Design the seat that carries a robot arm on a steel spine; 100 a year. Origin is the arm's axis, x right, y up, seen from the front.

Behind: a 3 mm web, 300 wide, with 9 mm holes at x ±112, y 58 and −55. Cable grommets at (0, 0) and (72, 50) stand 2 mm out of it, 29.4 across.

In front: the arm's flange, 118 across, with four 6.6 mm holes on a 106 circle at 45 degrees, and a hole and a slot for 6 mm pins on a 102 circle, left and right. Its face may lie 10 to 15 mm from the web.

M6 screws for two handles start at your back face, at (±158, ±10). M4 screws pass from behind the web at (±120, 32), (±80, −80) and (±26, 0).

Loads: 75 Nm bending and 74 Nm twist from the arm; 150 N on a handle, 170 mm in front. The housing leaves 343 mm of width.

Everything here is a flat face with holes, so I laser-cut it from 12 mm tooling plate in 6061-T6, which comes flat enough to seat the arm. The accurate holes are then drilled, tapped and reamed in a jig.

The thickness gives the M6 threads two diameters of depth. The bending pulls mainly on the two upper screws, about 97 mm above the flange's lower edge: 75 / (2 × 0.097) = 390 N each, small beside a preload of some 10 kN. At that preload the four grip 4 × 10 kN × 0.15 × 53 mm = 318 Nm against 74 of twist, so the pins only locate. Their holes are reamed to 5.98 for a press fit.

The plate is 336 wide, so the handles' screw heads lie beside the web. It is 170 high, with 10 mm corners. The web's four screws go into M8 threads. Cable holes of 34 mm clear the grommets, and 5 mm holes pass the M4 screws.

CAD program (FreeCAD, mm):

```python
"""Arm mount."""

import math
import FreeCAD as App
import Part
from FreeCAD import Vector

ARM_BOLTS = 53
FASCIA_POSTS = [(side * x, y) for side in (-1, 1) for x, y in ((120, 32), (80, -80))]
HANDLE_BOLT = 158
HANDLE_BOLTS = [(side * HANDLE_BOLT, y) for side in (-1, 1) for y in (-10, 10)]
MOUNT, MOUNT_HALF, MOUNT_Y = 12, 168, (-95, 75)
MOUNT_BOLTS = [(x, y) for x in (-112, 112) for y in (-55, 58)]
CONTROLLER_SCREWS = ((-26, 0), (26, 0))
CABLE_HOLE = 28
HUB_CABLE_HOLES = ((0, 0), (72, 50))
CLEAR = {2: 2.4, 2.5: 2.9, 3: 3.4, 4: 4.5, 5: 5.5, 6: 6.6, 8: 9}


def polar(radius, angle):
    return radius * math.cos(math.radians(angle)), radius * math.sin(math.radians(angle))


def circle_of(radius, count, start=0):
    return [polar(radius, start + 360 * k / count) for k in range(count)]


def drilled(*sets):
    """The solids that sets of holes take away."""
    return [Part.makeCylinder(d / 2, MOUNT + 1, Vector(x, y, -0.5)) for points, d in sets for x, y in points]


def arm_bolt_points():
    return circle_of(ARM_BOLTS, 4, 45)


def arm_dowel_points():
    return circle_of(ARM_BOLTS - 2, 2)


def mount_plate():
    plate = Part.makeBox(2 * MOUNT_HALF, MOUNT_Y[1] - MOUNT_Y[0], MOUNT, Vector(-MOUNT_HALF, MOUNT_Y[0], 0))
    return plate.makeFillet(10, [e for e in plate.Edges if e.BoundBox.ZLength > MOUNT / 2])


def mount_holes():
    return [(HUB_CABLE_HOLES, CABLE_HOLE + 6), (MOUNT_BOLTS, 8), (arm_bolt_points(), 6),
            (arm_dowel_points(), 5.98), (HANDLE_BOLTS, CLEAR[6]),
            (FASCIA_POSTS + list(CONTROLLER_SCREWS), 5)]


result = mount_plate().cut(drilled(*mount_holes()))
Part.show(result)
```
